A satellite antenna with a built-in compass stands on a short mast above a drone's canopy, and this part joins mast and canopy. The mast is a tube of 8 mm outside and 4 mm bore, with a flat 5 mm tall, 3.4 mm from its axis, centred 10.5 mm above its lower end; the flat must face the nose and stay so, because the compass depends on it. Below is a level canopy floor, 47 mm across and 2.5 mm thick, with a 6 mm hole on the mast's axis for the antenna's 3 mm lead. The antenna weighs 95 g and sits about 100 mm up, so a 10 g landing shock bends the foot with 0.9 N m. Nothing magnetic should be added near the compass. It lives outdoors under spray; 60 are made a year.

The foot has to hold a direction as well as a tube. I turn it from 6061 aluminium, which is non-magnetic and stands the weather.

The base is 26 mm across and 4 mm thick at its edge, then tapers to a 14 mm neck, 16 mm high in all. The mast drops 13 mm into an 8.1 mm socket and rests on a 3 mm floor. A 6 mm hole through that floor passes the lead.

An M3 set screw of A4 stainless steel, which is practically non-magnetic, enters the neck from the nose side, 13.5 mm up, and bears on the mast's flat. The mast can then neither turn nor lift.

Three M3 threads in the underside, on an 8.5 mm radius, take screws of the same steel from inside the canopy. They hold the foot's own heading, which a single central nut would not. Being evenly spaced, they also let the foot go on 120° out, so see that the set screw faces the nose before tightening them. The threads are 6 mm deep and lie under the taper, where there is height for them.

Fitted dry, the foot would let spray creep under the base, down the socket and past the set screw to the 6 mm hole, and so into the canopy. I therefore bed the base in neutral silicone, which doesn't attack aluminium, in a ring outside the three screws, so that their holes are sealed too. Once the set screw is tight, a bead goes round the mast where it enters the neck, and over the set screw.

The part in build123d (millimetres):

```python
"""Mast foot. Neutral silicone seals it at assembly: under the base outside the screws, round the mast and over the set screw."""

import math
from build123d import *

PITCH = {3: 0.5, 4: 0.7, 5: 0.8, 6: 1, 8: 1.25}
CORE = {3: 2.5, 4: 3.3, 5: 4.2, 6: 5, 8: 6.8}
MAST_D = 8
MAST_FOOT_D = 26
MAST_FOOT_H = 16
MAST_SOCKET = (MAST_D + 0.1, 13)
MAST_SET_Z = 10.5
MAST_WAY = 6
MAST_SCREW_R = 8.5
MAST_TAP = 6
LOW = (Align.CENTER, Align.CENTER, Align.MIN)


def polar(r, angle):
    return r * math.cos(math.radians(angle)), r * math.sin(math.radians(angle))


def facing(at, way):
    """The place at a point whose z looks that way."""
    return Plane(at, z_dir=way).location


def outline(points, plane=Plane.XY, radius=0):
    with BuildSketch(plane) as flat:
        with BuildLine():
            Polyline(*points, close=True)
        make_face()
        if radius:
            fillet(flat.vertices(), radius)
    return flat.sketch


def half_section(points):
    """For a turned piece: (radius, height) round one half of its section."""
    return outline(points, Plane.XZ)


def tapped(size, depth):
    """A blind thread at the current places, with the tap drill three pitches further."""
    Hole(size / 2, depth)
    Hole(CORE[size] / 2, depth + 3 * PITCH[size])


MAST_SCREWS = [polar(MAST_SCREW_R, 120 * k) for k in range(3)]
MAST_FOOT_OUT = [(MAST_FOOT_D / 2, 0), (MAST_FOOT_D / 2, 4), (MAST_D / 2 + 3, MAST_FOOT_H - 4), (MAST_D / 2 + 3, MAST_FOOT_H)]
FOOT_SET_Z = MAST_FOOT_H - MAST_SOCKET[1] + MAST_SET_Z

with BuildPart() as foot:
    revolve(half_section([(MAST_WAY / 2, 0), *MAST_FOOT_OUT, (MAST_WAY / 2, MAST_FOOT_H)]))
    with Locations((0, 0, MAST_FOOT_H)):
        Hole(MAST_SOCKET[0] / 2, MAST_SOCKET[1])
    with Locations(facing((0, 0, FOOT_SET_Z), (0, -1, 0))):
        Cylinder(1.5, MAST_FOOT_D, align=LOW, mode=Mode.SUBTRACT)
    with Locations(*[facing((x, y, 0), (0, 0, -1)) for x, y in MAST_SCREWS]):
        tapped(3, MAST_TAP)

result = foot.part
```
